This shaft carries one driven wheel of an indoor serving robot and brings it the gearbox's torque at 60 rpm; 20 are needed a year. Measured outward from the gear wheel's inner face, it takes the gear wheel (bore 17) to 23 mm, 6203 bearings at 23 to 35 and 47 to 59 with a spacer between, a seal sleeve (bore 17.1) to 71, the wheel hub (bore 17) to 109, then a 2.5 mm washer and an M12 locknut 14.4 high; gear and hub have 5 mm keyways, a wheel cover is screwed against the shaft's end at 129, and the motor's pinion ends 4 mm inboard of the datum. The wheel brings 300 N at 86 mm, and tyre grip adds 240 N at the ground, 155 mm from the axis, either sideways or as 37 N·m of torque.

The whole stack is clamped between a head and the nut, so no clips are needed. The head is 24 mm across and 3 thick, which leaves 1 mm to the pinion. The 17 mm part ends 1.5 mm short of the hub's face, so the nut presses on the hub and not on the shaft.

I turn it from heat-treated 42CrMo4 and mill two keyways, 3 mm deep. A sideways skid bends it with 40 N·m at the hub's keyway. Counting only the 14 mm core left there, that is 40 000 / 269 = 149 MPa, far below this steel's yield.

Gear and bearings sit on 17.006 mm. From the seal sleeve outward it drops to 16.96 mm, so that bearings pass freely and the hub slides on by hand. The M12 thread starts behind a 9.4 mm relief. An M5 hole, 12 deep, in the end takes the cover's screw.

CAD program (build123d, mm):

```python
"""Output shaft. z = 0 is the head's inner face, 3 mm inboard of the gear wheel's inner face, and z runs outward.
The stations below count from the robot's middle, where the gear wheel's inner face is at 160."""

from build123d import *

HUB_L = 38
PRESS, SEAT, SLIP, LEAD_IN = 0.02, 0.006, 0.04, 0.5  # oversize of press fits and of k5 bearing seats; play of slip fits; chamfers
BIG_BEARING = (17, 40, 12, 24.4)
SECOND_W = 160
BEARING_W = (183, 207)
SLEEVE_L = 12
HUB_W = BEARING_W[1] + BIG_BEARING[2] + SLEEVE_L
SHAFT_D, SHAFT_HEAD_D, SHAFT_HEAD_T, SHAFT_THREAD, SHAFT_END, SHAFT_TAP = 17, 24, 3, 12, 289, 12
SHAFT_W = SECOND_W - SHAFT_HEAD_T
GEAR_KEY, GEAR_KEY_W, HUB_KEY, HUB_KEY_W = (5, 16, 3, 2.3), 170, (5, 25, 3, 2.3), 249
HUB_SEAT_END = HUB_W + HUB_L - 1.5
SHAFT_OUTLINE = [(r, w - SHAFT_W) for r, w in [
    (SHAFT_THREAD / 2 - 1.2, SHAFT_END), (SHAFT_THREAD / 2, SHAFT_END - 1.2), (SHAFT_THREAD / 2, HUB_SEAT_END), (SHAFT_D / 2 - LEAD_IN, HUB_SEAT_END), ((SHAFT_D - SLIP) / 2, HUB_SEAT_END - LEAD_IN),
    ((SHAFT_D - SLIP) / 2, HUB_W - SLEEVE_L + 2), ((SHAFT_D + SEAT) / 2, HUB_W - SLEEVE_L + 1), ((SHAFT_D + SEAT) / 2, SECOND_W), (SHAFT_HEAD_D / 2, SECOND_W), (SHAFT_HEAD_D / 2, SHAFT_W)]]
THREAD_RELIEF = (9.4, 3)
SHAFT_KEYS = [(GEAR_KEY, GEAR_KEY_W - SHAFT_W), (HUB_KEY, HUB_KEY_W - SHAFT_W)]

with BuildPart() as shaft:
    with BuildSketch(Plane.XZ):
        Polygon((0, SHAFT_END - SHAFT_W), *SHAFT_OUTLINE, (0, 0), align=None)
    revolve(axis=Axis.Z)
    with BuildSketch(Plane.XY.offset(HUB_SEAT_END - SHAFT_W)):
        Circle(SHAFT_D)
        Circle(THREAD_RELIEF[0] / 2, mode=Mode.SUBTRACT)
    extrude(amount=THREAD_RELIEF[1], mode=Mode.SUBTRACT)
    with Locations((0, 0, SHAFT_END - SHAFT_W)):
        Hole(2.5, SHAFT_TAP)
    for key, station in SHAFT_KEYS:
        with BuildSketch(Plane.YZ.offset(SHAFT_D / 2 - key[2])):
            with Locations((0, station)):
                SlotOverall(key[1], key[0] - PRESS, rotation=90)  # P9
        extrude(amount=key[0], mode=Mode.SUBTRACT)

result = shaft.part
```
